The operator of an underground drilling rig sits below a welded canopy, and this is its top skin. Measure y forward from the rear edge and x from the centreline. The frame's outer faces run through x = ±423 at y = 0, ±725 at y = 430, and ±725 at y = 2,000, and the skin may not stand out beyond them. Two ribs below, at x = ±250, and a cross beam 200 mm wide, centred at y = 1,005, lie against its underside. Stones drop on it, and a fitter of 100 kg may stand on it. The crew takes hold of its rim when climbing and steadying the roof. 60 a year.

I cut the skin as one flat S355 plate, 2,000 mm long and 1,450 mm wide, tapering to 846 mm at the rear. One piece leaves no seam over the operator's head.

It is 6 mm thick. The widest strip without support is the 500 mm between the ribs. A fitter's 1 kN in the middle gives 125 N m; on a strip 300 mm wide that is 125,000/1,800 = 69 MPa. Larger rock is the frame's business, and a drop test has to prove the whole canopy. At about 130 kg, a thicker skin would cost dearly in weight up high.

Hands hold the rim, so its six corners are rounded to 12 mm and the top edge is broken by 0.4 mm before painting. The lower edge stays square for the welds to the frame.

CAD program (OpenSCAD, mm):

```openscad
// Roof. Here y is measured from the machine's rear axle: the roof's rear edge, the brief's y = 0, lies at y = 1450.

$fn = 96;

EDGE_BREAK = 0.4;  // ground before painting on the large plates that the crew holds on to
HINGE_Y = 1450;
HALF_WIDTH = 725;
FLOOR_CORNER = [HALF_WIDTH, 1880];
ROOF_T = 6;
ROOF_SIDE = [[423, HINGE_Y], FLOOR_CORNER, [HALF_WIDTH, 3450]];
ROOF_CORNER_R = 12;
eps = 0.01;

// The corners of a right half, followed by those of the left half.
function mirrored(half) = [
    each half,
    for (i = [len(half) - 1 : -1 : 0]) [-half[i][0], half[i][1]]
];

// The roof's outline with rounded corners, drawn in by inset.
module outline(inset = 0) {
    offset(r = ROOF_CORNER_R - inset)
        offset(delta = -ROOF_CORNER_R)
            polygon(mirrored(ROOF_SIDE));
}

// The plate with its top outline broken.
module roof() {
    hull() {
        linear_extrude(ROOF_T - EDGE_BREAK)
            outline();
        translate([0, 0, ROOF_T - eps])
            linear_extrude(eps)
                outline(EDGE_BREAK);
    }
}

roof();
```
